An air hose with a cable tied on top of it lies in a flat spiral between a robot's wrist and its turning gripper. A side wall must keep the spiral in place while the gripper turns one full turn each way.

- The pair is 10 mm wide and 16 mm high. Unwound, it opens to a circle about 320 mm across, centred on the tool's axis.
- Below lies the gripper's flat deck, 12 mm thick. Above go two thin flat covers that must come off for service. Deck and covers will be drilled to suit.
- Hose and cable leave sideways through an opening at least 60 mm wide.
- The hose rubs along the wall at every turn.
- It rides on the robot, in cement dust.
- 200 a year.

The wall is a ring of flat bar, 10 mm thick and 20 mm high. Its height leaves 4 mm above the hose and cable, so the covers don't pinch them. Inside it measures 332 mm, about 12 mm more than the unwound spiral needs.

The ring stops 30° short of a full circle. The opening between its ends is 87 mm wide at its narrowest, and the bar can be rolled in one pass with no joint to weld.

A thickness of 10 mm gives room for M4 threads in both edges: four below for the deck and six above, three for each cover. Upper and lower threads stand at different angles, because two holes 10 mm deep would meet in a 20 mm bar.

Aluminium keeps the ring light, and black anodising gives the hose a hard, smooth surface to rub on.

The inner upright corner at each end of the ring has a radius of 3 mm, smoothed before anodising. The unwound hose bends out over one of these corners, and would chafe through if it were sharp.

CAD program (build123d, mm):

```python
"""Tray rim."""

import math
from collections import namedtuple
from build123d import *

WAYS = {"+X": (1, 0, 0), "-X": (-1, 0, 0), "+Y": (0, 1, 0), "-Y": (0, -1, 0), "+Z": (0, 0, 1), "-Z": (0, 0, -1)}
PITCH = {3: 0.5, 4: 0.7, 5: 0.8, 6: 1, 8: 1.25, 10: 1.5, 12: 1.75, 14: 2, 16: 2, 20: 2.5}
CLEARANCE = {3: 3.4, 4: 4.5, 5: 5.5, 6: 6.6, 8: 9, 10: 11, 12: 13.5, 16: 17.5, 20: 22}
STOCK = 3
LEAD = 0.8
Facing = namedtuple("Facing", "way level at d stock", defaults=[STOCK])
Seat = namedtuple("Seat", "way level at d depth lead", defaults=[LEAD])
Slot = namedtuple("Slot", "way level ends width depth lead", defaults=[0.5])
Holes = namedtuple("Holes", "way level points d depth kind")
CENTRE = (0, 0)


def polar(r, angle, at=CENTRE):
    return at[0] + r * math.cos(math.radians(angle)), at[1] + r * math.sin(math.radians(angle))


def sign(way):
    return 1 if way[0] == "+" else -1


def spot(way, at, level):
    return Vector({"X": (level, *at), "Y": (at[0], level, at[1]), "Z": (*at, level)}[way[1]])


def mouth(way, at, level):
    return Plane(spot(way, at, level), x_dir=(0, 1, 0) if way[1] == "X" else (1, 0, 0), z_dir=WAYS[way]).location


def mouths(holes, lift=0):
    return [mouth(holes.way, at, holes.level + sign(holes.way) * lift) for at in holes.points]


RIM_R = 171
RIM_WIDTH = 10
RIM_HEIGHT = 20
RIM_CORNER = 3  # radius of the ends' inner corners, over which the hose bends out; smoothed before anodising
TRAY_GAP = 30
LID_SPAN = 180 - TRAY_GAP / 2
LID_SCREWS, RIM_SCREWS = (7.5, LID_SPAN / 2, LID_SPAN - 7.5), (20, LID_SPAN - 50, LID_SPAN + 50, 2 * LID_SPAN - 20)  # angles from the rim's end


def turned(profile):
    """A solid of revolution about Z from points (r, z)."""
    return Solid.revolve(Face(Wire.make_polygon([(r, 0, z) for r, z in profile])), 360, Axis.Z)


def ring_profile(bore, outside, z0, z1, edge=0.0):
    a, b = bore / 2, outside / 2
    if not edge:
        return [(a, z0), (b, z0), (b, z1), (a, z1)]
    return [(a + edge, z0), (b - edge, z0), (b, z0 + edge), (b, z1 - edge), (b - edge, z1), (a + edge, z1), (a, z1 - edge), (a, z0 + edge)]


def belt(circles):
    """The outline that runs anticlockwise round circles (x, y, r); a negative r is a hollow curve."""
    pairs = list(zip(circles, circles[1:] + circles[:1]))
    heads = [math.atan2(b[1] - a[1], b[0] - a[0]) - math.asin((b[2] - a[2]) / math.dist(a[:2], b[:2])) for a, b in pairs]
    edges = []

    def on(c, head):
        return c[0] + c[2] * math.sin(head), c[1] - c[2] * math.cos(head)

    for k, (a, b) in enumerate(pairs):
        come, go = heads[k - 1], heads[k]
        turn = (go - come) % math.tau if a[2] > 0 else -((come - go) % math.tau)
        edges += [Edge.make_three_point_arc(on(a, come), on(a, come + turn / 2), on(a, go)), Edge.make_line(on(a, go), on(b, go))]
    return Face(Wire(edges))


def groove(ends, width):
    return belt([(*at, width / 2) for at in ends])


def hole_profile(holes):
    r, depth = holes.d / 2, holes.depth
    if holes.kind == "tap":
        core, end = r - PITCH[holes.d] / 2, depth + 2 * PITCH[holes.d]
        return [(0, STOCK), (r, STOCK), (r, -depth), (core, -depth), (core, -end), (0, -end)]
    if holes.kind == "ream":
        return [(0, STOCK), (r, STOCK), (r, -depth), (r - 0.15, -depth), (r - 0.15, -depth - 1), (0, -depth - 1)]
    if holes.kind == "sink":  # for ISO 10642 heads
        rim, r = 1.12 * holes.d + 0.1, CLEARANCE[holes.d] / 2
        return [(0, 1), (rim, 1), (rim, 0), (r, r - rim), (r, -depth), (0, -depth)]
    return [(0, STOCK), (r, STOCK), (r, -depth), (0, -depth - 0.6 * r * ("point" in holes.kind))]


def slot_outline(slot, lift=0, wider=0):
    """A slot's outline in the piece, that far above its mouth and that much wider all round."""
    a, b = (spot(slot.way, at, slot.level + sign(slot.way) * lift) for at in slot.ends)
    return Plane(a, x_dir=b - a, z_dir=WAYS[slot.way]) * groove([CENTRE, ((b - a).length, 0)], slot.width + 2 * wider)


def machine(*features):
    """Cuts facings, seats, slots and holes from the piece that is being built."""
    cutters = []
    for f in features:
        if isinstance(f, Facing):
            cutters.append(mouth(f.way, f.at, f.level) * Solid.make_cylinder(f.d / 2, f.stock + 1))
        elif isinstance(f, Seat):
            r = f.d / 2
            rim = [(r + f.lead, 0.5), (r + f.lead, 0), (r, -f.lead)] if f.lead else [(r, 0.5)]
            cutters.append(mouth(f.way, f.at, f.level) * turned([(0, 0.5), *rim, (r, -f.depth), (0, -f.depth)]))
        elif isinstance(f, Slot):
            levels = [(0.5, f.lead), (0, f.lead), (-f.lead, 0), (-f.depth, 0)]
            cutters.append(Solid.make_loft([slot_outline(f, z, wider).outer_wire() for z, wider in levels], ruled=True))
        else:
            cutter = turned(hole_profile(f))
            cutters += [place * cutter for place in mouths(f)]
    add(cutters, mode=Mode.SUBTRACT)


RIM_HOLES = [Holes("-Z", 0, [polar(RIM_R, angle) for angle in RIM_SCREWS], 4, 10, "tap"),
             Holes("+Z", RIM_HEIGHT, [polar(RIM_R, k * LID_SPAN + angle) for k in range(2) for angle in LID_SCREWS], 4, 10, "tap")]


def sector(bore, outside, height, span):
    """Part of a flat ring, from +X anticlockwise."""
    with BuildPart() as part:
        with BuildSketch(Plane.XZ):
            Polygon(*ring_profile(bore, outside, 0, height), align=None)
        revolve(axis=Axis.Z, revolution_arc=span)
    return part.part


def on(place, holes, lift=0):
    return [place * at for at in mouths(holes, lift)]


with BuildPart() as rim:
    add(sector(2 * RIM_R - RIM_WIDTH, 2 * RIM_R + RIM_WIDTH, RIM_HEIGHT, 2 * LID_SPAN))
    fillet([e for e in rim.edges().filter_by(Axis.Z) if e.center().length < RIM_R], RIM_CORNER)
    machine(*RIM_HOLES)

result = rim.part
```
